In a two-stage helium expander this tube is the cylinder wall between the first cold stage, at about 80 K, and the second, at 20 K. A displacer's piston ring slides in its 25 mm bore, with a 25 mm stroke at 72 rpm for 16,000 hours. Each end enters a socket 8 mm deep in a copper heat station; the socket floors are 93 mm apart, and the sockets are bored to suit the tube, up to 29 mm. Inside is helium at 22 bar, outside high vacuum, and the wall needs a factor of 2 on yield. The second stage lifts only 4 W, so little heat may creep along the tube, which also carries about 1.1 kg of cold parts. 300 are needed a year.

The tube has to hold pressure and yet conduct little heat, which points to a thin wall in a poor conductor. 304 stainless does both and can be furnace-brazed to copper.

With a 1 mm wall the hoop stress is 2.2 MPa x 12.5 / 1 = 27.5 MPa, against a yield of 205. Pressure alone would allow about 0.3 mm; the rest keeps the tube round while it is turned and honed. Over the 77 mm between the sockets it leaks about 5.5 W/m K x 82 mm² x 60 K / 77 mm = 0.35 W. A 2 mm wall would roughly double that, out of 4 W.

It starts as drawn tube, and its wall is turned thin half at a time. The bore is honed after brazing, so the piston ring runs on a surface that the furnace can no longer distort. At 93 mm long it fills both sockets, and the 8 mm laps carry the end thrust at 1,260 N / 679 mm² = 1.9 MPa.

CAD program (FreeCAD, mm):

```python
"""Second tube."""

import FreeCAD as App
import Part
from FreeCAD import Vector

BORE_2 = 25
CYL_WALL = 1
TUBE_IN = 8
ROOF_1 = 424
ROOF_2 = 553
STATION_T = 12
SLEEVE_2_L = 40
TUBE_2_Z = ROOF_1 + STATION_T - TUBE_IN
TUBE_2_L = ROOF_2 - SLEEVE_2_L + TUBE_IN - TUBE_2_Z


def boss(d, low, high):
    return Part.makeCylinder(d / 2, high - low, Vector(0, 0, low))


def bore(shape, d, low, high):
    return shape.cut(boss(d, low, high))


outside = BORE_2 + 2 * CYL_WALL
inside = BORE_2
length = TUBE_2_L

ring = boss(outside, 0, length)
ring = bore(ring, inside, 0, length)

result = ring
Part.show(result)
```
